- Fixed corner post of a lifting work platform; it guides a 30 mm square inner tube and houses the cylinder that lifts it.
- Datum: axis of the cylinder's M8 fixing bolt.
- Cylinder foot: 34 mm square; its two hose ports face one bolt side, 26 and 54 mm up, and need a socket's room.
- The inner tube's foot moves from 66 to 666 mm up. A nylon guide 50 mm long sits in the post's top and is pegged by an M4 screw on the side away from the ports. The guide and the shoe on the inner tube's foot have a groove for a weld bead, 6 mm wide and 0.8 mm deep, in the middle of the side that is left as one faces the ports.
- Outside, a sleeve of 44 mm bore comes down over the post; its cap stops 1,068 mm up, and the guide stands 35 mm above the post.
- A bracket is welded to one face: from 1 to 121 mm up at two corners, and from 76 to 466 at the other two, there on the ports' side.
- A position switch on two M3 screws, 16 mm apart, 730 mm up, on the side away from the ports.
- Load: 125 N sideways at 1,521 mm, platform raised. The laden cylinder pushes down on its bolt with 2,300 N.
- Outdoors. 120 a year.

Foot and sleeve leave a narrow choice: more than 34 mm inside, less than 44 outside. Precision tube of 40 x 40 x 2.5 in S355 has a 35 mm bore and leaves 2 mm a side to the sleeve. Its inner weld bead must run down the middle of the wall left of the ports, in the grooves of guide and shoe: elsewhere the guide, 34.7 mm wide, has only 0.15 mm a side. So the tube is ordered with its seam in the middle of a wall, and turned to suit before it is drilled. It is sawn, drilled, welded to its bracket and powder coated.

The sideways load acts 1,400 mm above the lower bracket's upper edge: 175 N m on about 4,100 mm³ is 43 MPa. The post ends 1,026 mm above the bolt. That keeps 360 mm of inner tube inside at full lift, and leaves 7 mm between the guide's tip and the sleeve's cap.

Two 22 mm holes give a socket access to the ports. They take much of that wall, but lie beside the bracket or below it, where the post carries little but the cylinder's push: 2,300 N on the 300 mm² left there is 8 MPa. All four posts get the switch threads, so there is only one kind to make.

The part in build123d (millimetres):

```python
"""Post. It stands upright about x = y = 0; the fixing bolt's axis, the brief's datum, lies at z = 194, the ports face +y, and the tube's weld bead lies inside the +x wall."""

from build123d import *

SIDES = (-1, 1)
Y = Vector(0, 1, 0)
CLEAR = {3: 3.4, 4: 4.5, 5: 5.5, 6: 6.6, 8: 9, 10: 11, 12: 13.5}  # clearance holes by thread
EDGE_BREAK = 0.3  # brushed on to the tube's ends
HOSE_Z = (220, 248)
SWITCH_HOLES = 16
DECK_SWITCH_Z = 924
POST = (40, 40, 2.5)
POST_Z = (180, 1220)
GUIDE_L = 50
RAM_BOLT_Z = 194
PORT_HOLE = 22


def box_section(w, h, wall):
    with BuildSketch() as section:
        RectangleRounded(w, h, 2 * wall)
        RectangleRounded(w - 2 * wall, h - 2 * wall, wall, mode=Mode.SUBTRACT)
    return section.sketch


def tube(section, plane, start, end):
    """A length of rectangular tube along the plane's normal, its ends deburred inside and out."""
    length = extrude(plane.offset(start) * box_section(*section), amount=end - start, dir=plane.z_dir)
    chamfer(length.faces().filter_by(plane).edges(), EDGE_BREAK)


def hole(at, along, d, depth):
    with Locations(Plane(at, z_dir=along)):
        Cylinder(d / 2, depth, align=(Align.CENTER, Align.CENTER, Align.MIN), mode=Mode.SUBTRACT)


COLLAR_SCREW_Z = POST_Z[1] - GUIDE_L / 2

with BuildPart() as post:
    tube(POST, Plane.XY, *POST_Z)
    hole((0, -POST[1] / 2, RAM_BOLT_Z), Y, CLEAR[8], POST[1])
    hole((0, -POST[1] / 2, COLLAR_SCREW_Z), Y, 4, POST[2])
    for z in HOSE_Z:
        hole((0, POST[1] / 2, z), -Y, PORT_HOLE, POST[2])
    for s in SIDES:
        hole((s * SWITCH_HOLES / 2, -POST[1] / 2, DECK_SWITCH_Z), Y, 3, POST[2])

result = post.part
```
